- What it does: stops liquid spilt on top of a robot's body from running inside past the parts that come up through it.
- It lies between a flat aluminium deck, 416 mm across, and a plastic shell 1 mm above it. The shell's inside radius is 211.5 mm, with a 2 mm radius in the corner under its top.
- Datum: the deck's centre. Through both come:
  - a column 108 mm wide, round in front (radius 54 about the centre), with a flat rear face at y = −200 and 6 mm corners; it is 447 mm tall, and the shell's opening leaves 1 mm all round it
  - a 54 mm round at (−116, 10)
  - a 100 mm round at (0, 111)
  - four 41 mm rounds at (±83, ±87)
  - six M3 screws at radius 165, at 0, 65, 115, 180, 235 and 305°
- Liquid: mildly oxidising disinfectant, no pressure.
- It must go on over the column's top.
- Yearly need: 200.

A single sheet can seal all these parts at once, because the liquid has no pressure and the shell covers the sheet. Only the column's rear needs sealant as well. EPDM stretches over the column and withstands dilute oxidising disinfectants.

The sheet is 1 mm thick, which just fills the gap between deck and shell. Each opening is 0.4 mm smaller all round than the part it surrounds, so the rubber grips: 53.2 mm round the 54 mm part, 99.2 round the 100 mm one, 40.2 round the four small ones and 107.2 across the column. The screw holes are 3.4 mm across, so that the screws don't drag the rubber as they turn.

The outside radius is 209 mm. That covers the deck to its rim and stays 2.5 mm inside the shell's wall, and 0.6 mm short of the radius in its corner. The narrowest webs, behind the column's rear corners, are only about 3.5 mm wide, so the sheet must be eased over the column with care. The outline is flat, so it is simply cut from sheet.

The sheet alone doesn't seal behind the column. At the column's rear corners the shell's opening ends only about 2 mm from the sheet's rim, and nothing squeezes the rubber there, so a spill could creep over the rim into the body. Once the shell is screwed down, its 1 mm slit is therefore filled with neutral-cure silicone along the column's rear face, round both corners and 50 mm forward along each side. If it stopped at the corners, a spill could pass round its ends, only about 7 mm from the rim; 50 mm forward, the rim is 49 mm away. The silicone is cut out before the shell comes off.

The part in CadQuery (millimetres):

```python
"""Deck seal. Keeps what is spilt on the shell out of the robot, with silicone in the shell's slit behind the column; z = 0 is the deck's top"""

import math
import cadquery as cq

TIER_SCREW_R, TIER_SCREW_ANGLES = 165, (0, 65, 115, 180, 235, 305)
MAT_T, MAT_R, MAT_LIP = 1, 209, 0.4  # thickness, outside radius, and by how much each opening is smaller all round than its part; the screws pass freely
CLEAR = {3: 3.4, 4: 4.5, 5: 5.5, 6: 6.6}


def four(x, y, about=(0, 0)):
    return [(about[0] + i * x, about[1] + k * y) for k in (-1, 1) for i in (-1, 1)]


def polar(r, angles):
    return [(r * math.cos(math.radians(a)), r * math.sin(math.radians(a))) for a in angles]


FEED_AT = (-116, 10)
FEED_SOCKET_D = 54
NECK_AT = (0, 111)
NECK_D = 100
FEET = four(83, 87)
CUP_COLLAR = 41
COLUMN_W = 108
COLUMN_FACE_Y = -200
COLUMN_T = 2
COLUMN_BEND = 4
TIER_SCREWS = polar(TIER_SCREW_R, TIER_SCREW_ANGLES)


def column_plan(width, face_y, corner):
    """The column's outline: round in front, square at the rear."""
    r = width / 2
    return (
        cq.Workplane("XY")
        .moveTo(-r, 0)
        .threePointArc((0, r), (r, 0))
        .lineTo(r, face_y + corner)
        .tangentArcPoint((r - corner, face_y), relative=False)
        .lineTo(-r + corner, face_y)
        .tangentArcPoint((-r, face_y + corner), relative=False)
        .close()
    )


column = column_plan(COLUMN_W - 2 * MAT_LIP, COLUMN_FACE_Y + MAT_LIP, COLUMN_BEND + COLUMN_T - MAT_LIP)

mat = (
    cq.Workplane("XY")
    .circle(MAT_R)
    .extrude(MAT_T)
    .cut(column.extrude(MAT_T))
    .pushPoints([FEED_AT])
    .circle(FEED_SOCKET_D / 2 - MAT_LIP)
    .cutBlind(MAT_T)
    .pushPoints([NECK_AT])
    .circle(NECK_D / 2 - MAT_LIP)
    .cutBlind(MAT_T)
    .pushPoints(FEET)
    .circle(CUP_COLLAR / 2 - MAT_LIP)
    .cutBlind(MAT_T)
    .pushPoints(TIER_SCREWS)
    .circle(CLEAR[3] / 2)
    .cutBlind(MAT_T)
)

result = mat
```
